The underside of a farm drone's plastic body has a round opening, 272 mm across. This part closes it and ties together the feet of six frame ribs.

From the craft's centre, x to its left and y aft:
- Ribs: every 60° from x, 5 mm thick, each foot tapped M3 at 65, 109 and 127 mm.
- Shell: flat round the opening out to 152 mm, its underside 1 mm above the ribs' feet. It swells with damp.
- Circuit board: four M3 spacers on a 90 x 52 mm rectangle, turned 60° clockwise from above.
- Six M12 fittings at (0, 115), (118, -32), (118, 28), (-88, -32), (-118, 28) and (-118, -28).
- Loads: each rib's foot pulls outward with up to 260 N in flight, and can push inward with twice that in a hard landing; a 3 kg payload hangs from rib screws at 127 mm.
- Rain, spray and washing from below; people lift the craft by its edge.
- 100 a year.

The ribs pull and push in the plane of the plate, and the payload's screws pass straight into the ribs, so a thin flat sheet will do. With 520 N shared by three screws, each presses on 3 x 0.8 mm of metal at 72 MPa. The push could also buckle so thin a sheet. Inside the innermost screws its free middle is 130 mm across. If all six ribs push their 520 N into the rim of that, it takes 7.6 N/mm; a disc of this size clamped at its rim buckles at about 11 N/mm. But three screws share each rib's push, and the sheet outside them takes part of it, which leaves about 4.3 N/mm in the middle. The feet clamp the sheet at six places only, so it can bulge further out between them; yet even a disc clamped as far out as 100 mm from its centre stands about 4.8 N/mm, so it holds. I take 0.8 mm 6061.

The disc is 300 mm across, so it overlaps the shell by 14 mm all round. That is a broad seat for a line of elastic adhesive, which seals the joint and lets the plastic swell.

The 18 rib holes are 3.2 mm, a close fit on M3, because they place the ribs' feet. The spacers' holes are 3.4 mm, since nothing depends on the board's exact place. The fittings get 12.5 mm.

All of it is one laser cut. The lower edge of the rim is then chamfered 0.3 mm on a router, as hands go there. Black anodising protects the sheet from spray and keys the adhesive.

CAD program (build123d, mm):

```python
"""Belly plate. Bonded over the shell's opening and to the ribs' feet, which its screw holes locate. Its rim is chamfered where hands lift the craft."""

import math
from build123d import *

def sin(a):
    return math.sin(math.radians(a))


def cos(a):
    return math.cos(math.radians(a))


def polar(r, a):
    return r * cos(a), r * sin(a)


CORNERS = [(1, 1), (-1, 1), (-1, -1), (1, -1)]
M3_CLOSE = 3.2
M3_CLEAR = 3.4
ARMS = 6
ARM_ANGLES = [360 / ARMS * k for k in range(ARMS)]
BELLY_PLATE_R = 150
BELLY_T = 0.8
BELLY_EDGE = 0.3
PORT_D = 12.5
VENT_AT, BUTTON_AT, STATIC_AT, PAYLOAD_SOCKET_AT, ANTENNAS_AT = (0, 115), (118, -32), (118, 28), (-88, -32), [(-118, 28), (-118, -28)]
PORTS = [VENT_AT, BUTTON_AT, STATIC_AT, PAYLOAD_SOCKET_AT, *ANTENNAS_AT]
FOOT_SCREWS = (65, 109, 127)
BOARD_TURN = -60
BOARD_HOLES = [(45 * i, 26 * j) for i, j in CORNERS]

with BuildPart() as plate:
    with BuildSketch():
        Circle(BELLY_PLATE_R)
        with Locations(*[polar(r, a) for a in ARM_ANGLES for r in FOOT_SCREWS]):
            Circle(M3_CLOSE / 2, mode=Mode.SUBTRACT)
        with Locations(*[Rot(0, 0, BOARD_TURN) * Pos(*at) for at in BOARD_HOLES]):
            Circle(M3_CLEAR / 2, mode=Mode.SUBTRACT)
        with Locations(*PORTS):
            Circle(PORT_D / 2, mode=Mode.SUBTRACT)
    extrude(amount=BELLY_T)
    chamfer(plate.faces().sort_by(Axis.Z)[0].outer_wire().edges(), BELLY_EDGE)

result = plate.part
```
